- Frames the window in front of a robot's video camera, and is the visible trim round it.
- Datum: the front face of the camera pod's end plate, on the lens axis.
- End plate: 9.5 mm thick, with a 52 mm hole.
- Window: glass, 49 mm across and 2 mm thick.
- Lens: 42 mm across, its front 7 mm behind the datum. Its front element is 32 mm across, with its edge 9 mm behind the datum. Nothing may touch the lens or cut into its view.
- Room in front: two lamps and the plate's edge leave a radius of 32 mm.
- Daily wiping with alcohol-free disinfectant; a thumb may press on the glass with 50 N.
- 120 a year.

A round part with a few steps, at 120 a year, is a lathe job. I turn it from aluminium and anodise it, so the bare trim stands wiping.

A 54 mm flange, 1.5 mm thick, covers the edge of the hole. Behind it a 51.85 mm spigot enters with 0.15 mm of play, enough for sealant.

The glass goes in from behind, into a 49.1 mm seat, and rests against a lip that leaves a 47 mm opening, wider than the lens. The view widens on its way out, and the opening stays 47 mm wide up to 1 mm ahead of the datum. From the edge of the front element that leaves 23.5 - 16 = 7.5 mm outward in 10 mm forward, just under 37° to each side. So the ring suits a camera that sees no more than 73° from corner to corner. Seat and spigot end 5 mm behind the datum, so the glass stays 2 mm clear of the lens.

A thumb pushes the glass away from its lip, so the sealant has to hold it. Round the rim that is 50 N on π × 49 × 2 = 308 mm², or 0.16 MPa, which is little for a polyurethane sealant.

The model, in FreeCAD:

```python
"""Video ring."""

import FreeCAD as App
import Part
from FreeCAD import Vector

RING_DEEP = 5
VIDEO_RING = (54, 47)


def turned(outline):
    """A round body from (diameter, z) corners; a third number breaks that corner by a chamfer."""
    corners = [Vector(corner[0] / 2, 0, corner[1]) for corner in outline]
    points = []
    for i, corner in enumerate(outline):
        here = corners[i]
        if len(corner) > 2:
            size = corner[2]
            for neighbour in (corners[i - 1], corners[(i + 1) % len(corners)]):
                points.append(here + (neighbour - here).normalize() * size)
        else:
            points.append(here)
    section = Part.Face(Part.makePolygon(points + [points[0]]))
    body = section.revolve(Vector(0, 0, 0), Vector(0, 0, 1), 360)
    return Part.makeSolid(body.Shells[0])


WINDOW_T = 2


def lens_ring(outside, bore):
    """The bright ring on a bezel; the window is sealed into its back."""
    seat = bore + 2.1
    return turned([
        (bore, 1.5, 0.5),
        (outside, 1.5, 0.5),
        (outside, 0),
        (outside - 2.15, 0),
        (outside - 2.15, -RING_DEEP, 0.3),
        (seat, -RING_DEEP),
        (seat, WINDOW_T - RING_DEEP),
        (bore, WINDOW_T - RING_DEEP),
    ])


result = lens_ring(*VIDEO_RING)
Part.show(result)
```
